Left wall of a rack for 25 steel film frames, 1.2 mm thick and 212 mm over the flats. Datum, in mm: x outward from the top plate's end, which is 100 off the centreline; y rearward from mid-length; z up from the table.

The machine's nest fixes the outer face at x 11 and the length at 212. Frames enter from the front, undersides at z 12.5 and every 4.8 above, total side play 1 to 2.5.

- Top plate, up to z 142.4: M4 threads y −43 and 15, z 136.9; 3 mm dowels, 4 proud, y −49 and 21.
- Crossbar, z 4: M3 thread y 17.5, same dowel y 24.5.
- Stop post, y 68: M3 threads z 30.8 and 112.4.
- Rear guard: M3 screws x 5.5, z 7.95 and 134.95.

Racks stack on their walls, located by a 5 mm pin at x 6.5, y 0, 6 proud. Lifting load 85 N; water and isopropanol; 1,000 a year.

Twenty-five accurate shelves in one wall call for one solid piece, so I mill it from 6063-T6 flat and anodise it.

For 1.5 mm total play the grooves are (213.5 − 200) / 2 = 6.75 mm deep, leaving 4.25 mm behind them. They are 3 mm high with 1.8 mm ribs between. They run the full length, so a disc cutter passes straight through. The rear guard covers their back ends, so water drains at the front and over the shelves' open inner edge. At the front each flank flares 0.65 mm over 15 mm, and a 5 mm chamfer on the nose guides the frame sideways.

The wall is 142.9 mm high, 0.5 mm above the top plate, so the next rack rests on the walls alone. Its pin stands 6 mm proud and the socket below is 7 mm deep, so the pin never bottoms. The socket is 5.3 mm wide for easy stacking.

Screw heads sink into counterbores to keep the outer face flush for the nest. Under the stop post's two heads these leave only 4.25 − 3 = 1.25 mm behind the grooves. An M3 tightened to 0.8 N m pulls about 1.3 kN, which is 60 MPa in shear round its 5.5 mm head; 6063-T6 bears some 100, so it holds. Dowel bores are 3.03 mm, a slip fit. The guard's screws enter blind M3 threads, clear of the grooves.

CAD program (FreeCAD, mm):

```python
"""Left plate."""

import FreeCAD as App
import Part
from FreeCAD import Vector

WIDTH, LENGTH, HEIGHT = 222, 212, 142.9
PLATE_T = 11
SPAN = WIDTH - 2 * PLATE_T  # between the rib tips
FRONT, REAR = -LENGTH / 2, LENGTH / 2
CORNER_R, HEEL_CHAMFER, NOSE_CHAMFER = 2, 5, 5
LEFT = -1
SIDES = (LEFT, 1)
FRAME_FLATS = 212
SLOTS, PITCH, FIRST_SHELF = 25, 4.8, 12.5  # FIRST_SHELF: from the base to the underside of the lowest frame
SLOT_W, SIDE_PLAY = 3, 1.5
SLOT_DEPTH = (FRAME_FLATS + SIDE_PLAY - SPAN) / 2
FLARE, FLARE_L = 0.65, 15  # lead-in on each flank, running on well behind the nose chamfer
SLOT_Z = [FIRST_SHELF + SLOT_W / 2 + i * PITCH for i in range(SLOTS)]
CORE = {3: 2.5, 4: 3.3}
CLEAR = {3: 3.4, 4: 4.5}
COUNTERBORE = {3: (6, 3), 4: (8, 4.4)}
THREAD_DEPTH = {3: 10, 4: 11}
CORE_EXTRA = 2.5  # drilled beyond the thread
PRESS, REAM_EXTRA = 0.02, 1.5  # the stacking pin's hole is this much under size; the dowel bores run this far beyond the dowel
DOWEL_OUT = 4
DOWEL_BORE = 3.03
DOWEL_PITCH = 70
DOWEL_BORE_DEPTH = DOWEL_OUT + REAM_EXTRA
TOP_T = 11
TOP_Y = -14
TOP_Z = HEIGHT - 0.5 - TOP_T  # underside
ISLAND_PITCH = 58
BAR_Y = 21
BAR_Z = 4
BAR_HOLE = 3.5  # the screw lies this far before the middle, the dowel behind it
POST_Y = 68
POST_SCREW_Z = (SLOT_Z[3] + PITCH / 2, SLOT_Z[-4] - PITCH / 2)  # through the fourth rib from each end
GUARD_PITCH = 127  # two countersunk screws
GUARD_SCREW_Z = (HEIGHT / 2 - GUARD_PITCH / 2, HEIGHT / 2 + GUARD_PITCH / 2)
PIN_D, PIN_OUT, PIN_X = 5, 6, 6.5  # PIN_X: outward from the rib tips
PIN_L = 14
SOCKET_D = 5.3
SOCKET_DEPTH = 7
TOP_SCREWS = [(4, TOP_Y + s * ISLAND_PITCH / 2, TOP_Z + TOP_T / 2) for s in SIDES]
POST_SCREWS = [(3, POST_Y, z) for z in POST_SCREW_Z]
BAR_SCREWS = [(3, BAR_Y - BAR_HOLE, BAR_Z)]
PLATE_SCREWS = TOP_SCREWS + POST_SCREWS + BAR_SCREWS
TOP_DOWELS = [(TOP_Y + s * DOWEL_PITCH / 2, TOP_Z + TOP_T / 2) for s in SIDES]
BAR_DOWELS = [(BAR_Y + BAR_HOLE, BAR_Z)]
PLATE_DOWELS = TOP_DOWELS + BAR_DOWELS


def prism(points, direction):
    """A closed outline, extruded."""
    return Part.Face(Part.makePolygon(points + points[:1])).extrude(direction)


def tapped_hole(size, point, inward):
    """The room that a blind thread and its core hole take."""
    thread = Part.makeCylinder(size / 2, THREAD_DEPTH[size], point, inward)
    core = Part.makeCylinder(CORE[size] / 2, THREAD_DEPTH[size] + CORE_EXTRA, point, inward)
    return thread.fuse(core)


def side_plate(side):
    """The plate without its socket. The rib tips lie at x = 0; outward, the brief's +x, is -x here."""
    outward, inward = Vector(side, 0, 0), Vector(-side, 0, 0)
    outline = [(FRONT, 0), (REAR - HEEL_CHAMFER, 0), (REAR, HEEL_CHAMFER), (REAR, HEIGHT), (FRONT, HEIGHT)]
    plate = prism([Vector(0, y, z) for y, z in outline], outward * PLATE_T)
    corners = [e for e in plate.Edges if e.BoundBox.XLength > PLATE_T / 2]
    plate = plate.makeFillet(CORNER_R, corners)

    # nose chamfer
    nose = [(NOSE_CHAMFER, 0), (0, NOSE_CHAMFER), (-NOSE_CHAMFER, 0), (0, -NOSE_CHAMFER)]
    plate = plate.cut(prism([Vector(x, FRONT + y, 0) for x, y in nose], Vector(0, 0, HEIGHT)))

    # slots with flared mouths
    half, start = SLOT_W / 2, FRONT + FLARE_L
    slot = [(FRONT, -half - FLARE), (start, -half), (REAR, -half),
            (REAR, half), (start, half), (FRONT, half + FLARE)]
    plate = plate.cut([prism([Vector(0, y, z + dz) for y, dz in slot], outward * SLOT_DEPTH) for z in SLOT_Z])

    holes = []
    for size, y, z in PLATE_SCREWS:
        bore, depth = COUNTERBORE[size]
        point = Vector(side * PLATE_T, y, z)
        clearance = Part.makeCylinder(CLEAR[size] / 2, PLATE_T, point, inward)
        holes.append(clearance.fuse(Part.makeCylinder(bore / 2, depth, point, inward)))
    for y, z in PLATE_DOWELS:
        holes.append(Part.makeCylinder(DOWEL_BORE / 2, DOWEL_BORE_DEPTH, Vector(0, y, z), outward))
    holes.append(Part.makeCylinder((PIN_D - PRESS) / 2, PIN_L - PIN_OUT,
                                   Vector(side * PIN_X, 0, HEIGHT), Vector(0, 0, -1)))
    for z in GUARD_SCREW_Z:
        holes.append(tapped_hole(3, Vector(side * PLATE_T / 2, REAR, z), Vector(0, -1, 0)))
    return plate.cut(holes)


blank = side_plate(LEFT)
socket = Part.makeCylinder(SOCKET_D / 2, SOCKET_DEPTH, Vector(-PIN_X, 0, 0))
plate = blank.cut(socket).removeSplitter()

result = plate
Part.show(result)
```
